- One of four feet under a heavy nursery chest with round corners. It should stand as far out as it can, because the chest may tip.
- Datum: the corner's vertical axis; "out" is along the diagonal; z from the floor.
- Base board: underside at z = 155, edge at R185. Body panels fill R185 to R200, lower edges nominally at z = 155 too.
- Base threads: M6 at 152 out, 42 to either side, and at 129 out on the diagonal.
- Floor glides: two, 9 mm across and 2 mm thick, with barbed stems for a 4 mm hole and up to 5.7 mm of wall.
- Nothing beyond R200.
- Loads: 972 N down when the chest rocks on two feet; 210 N sideways at the floor when dragged.
- Mopped floors; visible, smooth finish.
- 12,000 a year.

At 12,000 a year a die pays, and it gives curve, taper and flange in one piece. So the foot is cast in A380 aluminium and powder-coated against wet floors.

The face has a 198 mm radius, just inside the body, and the glides stand 190 mm out. The foot is a loop 146 mm wide and 13 mm deep, hollow from behind with 4 mm walls, so that it cools evenly. Draft is 2°.

Dragging bends the two legs most below the gussets, at z = 105. Each leg takes 210 x 105 / 2 = 11,000 Nmm on a channel 42 x 13 mm, about 35 N/mm². The 972 N adds only a few N/mm².

The flange reaches in under the base and is faced flat. Gussets 4 mm thick tie it to the legs. The loop's top stays 1 to 1.5 mm lower than the flange, since it rises inward with the draft, so the base takes the load even if a panel hangs a little low, by less than 1 mm. A flat sole, 33 mm wide, holds both glides.

The part in FreeCAD (millimetres):

```python
"""Foot."""

import math
import FreeCAD as App
import Part
from FreeCAD import Vector

FOOT_H = 155
FOOT_R, FOOT_T, FOOT_EDGE = 198, 13, 3
FOOT_W, FOOT_END_R = 146, 68
SLOT_W, SLOT_END_R, SLOT_Z = 62, 28, 70
FOOT_STEP = 1.5  # the loop stays clear of the panels above it
FOOT_WALL, FOOT_DRAFT = 4, 2  # hollow from behind
FLANGE_T, FLANGE_W, FLANGE_TIP, FLANGE_TIP_W, FLANGE_R, FLANGE_DRAFT = 5.5, 164, 116, 124, 15, 1
RIB_X, RIB_T, RIB_H, RIB_ROOT, RIB_TIP = 53, 4, 50, 188.5, 120  # a gusset from each leg to the flange
FOOT_BOLTS = ((-42, -152), (42, -152), (0, -129))  # M6 into tee nuts in the base
FOOT_BOLT_HOLE, SEAT_D, SEAT_T = 6.6, 14, 4
GLIDE_T = 2
GLIDE_HOLE = 4
GLIDE_X = (-11, 11)
GLIDE_Y = -190
SIDES = (-1, 1)


def loop(half, end_r, low, draft):
    """The end of the arc and the top corner, on the right, of a U that tapers from half its width
    at the body to a round end whose tip is at the height low, all moved inward by the draft."""
    high = FOOT_H - low - end_r
    lean = math.atan2(half, high) - math.asin(end_r / math.hypot(half, high))
    x, z = (end_r - draft) * math.cos(lean), low + end_r - (end_r - draft) * math.sin(lean)
    return (x, z), (half + FOOT_T * math.tan(lean) - draft / math.cos(lean), FOOT_H + FOOT_T)


def foot_loop(wall):
    """The solid loop, or with a wall the hollow in its back: drafted along y, with a face curved like the corner."""
    start = FOOT_R - 3 * FOOT_T
    inset = wall - (FOOT_R - FOOT_T - start) * math.tan(math.radians(FOOT_DRAFT))
    low, slot_low = inset + (GLIDE_T if wall else 0), SLOT_Z - inset

    def outline(depth):
        """The edges of the U at a depth from its back."""
        draft = depth * math.tan(math.radians(FOOT_DRAFT))
        (x, z), (top_x, top_z) = loop(FOOT_W / 2 - inset, FOOT_END_R - inset, low, draft)
        (slot_x, slot_z), (slot_top_x, _) = loop(SLOT_W / 2 + inset, SLOT_END_R + inset, slot_low, -draft)
        corners = [
            Vector(px, -start - depth, pz)
            for px, pz in (
                (x, z),
                (top_x, top_z),
                (slot_top_x, top_z),
                (slot_x, slot_z),
                (-slot_x, slot_z),
                (-slot_top_x, top_z),
                (-top_x, top_z),
                (-x, z),
            )
        ]
        tip = Vector(0, -start - depth, low + draft)
        slot_tip = Vector(0, -start - depth, slot_low - draft)
        edges = [Part.LineSegment(a, b).toShape() for a, b in zip(corners, corners[1:])]
        edges[3] = Part.Arc(corners[3], slot_tip, corners[4]).toShape()
        edges.append(Part.Arc(corners[7], tip, corners[0]).toShape())
        return edges

    near, far = outline(0), outline(3 * FOOT_T + 1)
    faces = [Part.Face(Part.Wire(near)), Part.Face(Part.Wire(far))]
    for a, b in zip(near, far):
        a1, a2 = a.valueAt(a.FirstParameter), a.valueAt(a.LastParameter)
        b1, b2 = b.valueAt(b.FirstParameter), b.valueAt(b.LastParameter)
        if isinstance(a.Curve, Part.Circle):
            angle = math.degrees(a.LastParameter - a.FirstParameter)
            faces += Part.LineSegment(a1, b1).toShape().revolve(a.Curve.Center, a.Curve.Axis, angle).Faces
        else:
            faces.append(Part.Face(Part.makePolygon([a1, a2, b2, b1, a1])))

    height = FOOT_H + FOOT_T / 2
    ring = Part.makeCylinder(FOOT_R - wall, height).cut(Part.makeCylinder(FOOT_R - FOOT_T, height))
    body = Part.Solid(Part.Shell(faces)).common(ring)
    curved = [face for face in body.Faces if isinstance(face.Surface, Part.Cylinder)]
    front = min(curved, key=lambda face: face.CenterOfMass.y)
    return body.makeFillet(
        FOOT_EDGE - wall / 2,
        [edge for edge in front.Edges if edge.CenterOfMass.z < FOOT_H],
    )


def across(points):
    """A profile given in y and z, extruded across the foot."""
    corners = [Vector(-FOOT_W, y, z) for y, z in points]
    return Part.Face(Part.makePolygon(corners + corners[:1])).extrude(Vector(2 * FOOT_W, 0, 0))


def below(height):
    """The space from the sole up to a drafted plane that has the given height at the front of the foot."""
    slope = math.tan(math.radians(FLANGE_DRAFT))
    return across([
        (-FOOT_R - FOOT_T, GLIDE_T),
        (0, GLIDE_T),
        (0, height + FOOT_R * slope),
        (-FOOT_R - FOOT_T, height - FOOT_T * slope),
    ])


def foot_hollow():
    hollow = foot_loop(FOOT_WALL).common(below(FOOT_H - FLANGE_T))
    edges = [
        edge
        for face in hollow.Faces
        if face.CenterOfMass.z > FOOT_H - FLANGE_T
        for edge in face.Edges
        if math.hypot(edge.CenterOfMass.x, edge.CenterOfMass.y) > FOOT_R - FOOT_T + 1
    ]
    return hollow.makeFillet(0.8, edges)


def foot_casting():
    """The foot with its flange and ribs, faced on top and sole."""
    # the flange, thinner toward the tip
    z = FOOT_H - 2 * FLANGE_T
    flange = Part.Face(Part.makePolygon([
        Vector(-FLANGE_W / 2, -FOOT_R, z),
        Vector(FLANGE_W / 2, -FOOT_R, z),
        Vector(FLANGE_TIP_W / 2, -FLANGE_TIP, z),
        Vector(-FLANGE_TIP_W / 2, -FLANGE_TIP, z),
        Vector(-FLANGE_W / 2, -FOOT_R, z),
    ])).extrude(Vector(0, 0, 2 * FLANGE_T))
    tip_corners = [
        edge
        for edge in flange.Edges
        if edge.BoundBox.ZLength > FLANGE_T and edge.CenterOfMass.y > -FLANGE_TIP - 1
    ]
    flange = (
        flange.makeFillet(FLANGE_R, tip_corners)
        .common(Part.makeCylinder(FOOT_R - FOOT_T, FOOT_H + FOOT_T))
        .cut(below(FOOT_H - FLANGE_T))
    )

    gusset = across([
        (-RIB_ROOT, FOOT_H - RIB_H),
        (-RIB_TIP, FOOT_H - FLANGE_T / 2),
        (-RIB_TIP, FOOT_H),
        (-RIB_ROOT, FOOT_H),
    ])
    draft = (RIB_ROOT - RIB_TIP) * math.tan(math.radians(FLANGE_DRAFT))
    rib_top = FOOT_H - FLANGE_T / 4
    ribs = []
    for s in SIDES:
        left, right = s * RIB_X - RIB_T / 2, s * RIB_X + RIB_T / 2
        rib = Part.makeWedge(
            left, -RIB_ROOT, rib_top - RIB_H, rib_top - RIB_H + draft, left + draft,
            right, -RIB_TIP, rib_top, rib_top - draft, right - draft,
        )
        ribs.append(rib.common(gusset))

    casting = foot_loop(0).common(below(FOOT_H - FOOT_STEP)).cut(foot_hollow()).fuse(flange).removeSplitter()
    ledges = [
        face
        for face in casting.Faces
        if isinstance(face.Surface, Part.Plane)
        and FOOT_H - FOOT_STEP < face.CenterOfMass.z < FOOT_H - FOOT_STEP / 2
    ]
    corners = [max(ledge.Edges, key=lambda edge: edge.Length) for ledge in ledges]
    casting = casting.makeFillet(0.6, corners).fuse(ribs)

    def rib_root(edge):
        """Whether the edge runs along a rib, at the flange or at the front wall."""
        box = edge.BoundBox
        return (
            edge.Length > RIB_H / 2
            and abs(abs(edge.CenterOfMass.x) - RIB_X) < RIB_T
            and box.ZMax < FOOT_H - FLANGE_T / 2
            and min(box.YLength, box.ZLength) < RIB_T / 2
        )

    return casting.makeFillet(0.6, [edge for edge in casting.Edges if rib_root(edge)])


holes = []
for x, y in FOOT_BOLTS:
    base = Vector(x, y, FOOT_H - SEAT_T - FLANGE_T)
    holes.append(Part.makeCylinder(FOOT_BOLT_HOLE / 2, 2 * FLANGE_T, base))
    holes.append(Part.makeCylinder(SEAT_D / 2, FLANGE_T, base))
for x in GLIDE_X:
    base = Vector(x, GLIDE_Y, GLIDE_T - 2 * FOOT_WALL)
    holes.append(Part.makeCylinder(GLIDE_HOLE / 2, 4 * FOOT_WALL, base))

result = foot_casting().cut(holes)
result.fix(1e-5, 1e-7, 1e-2)
Part.show(result)
```
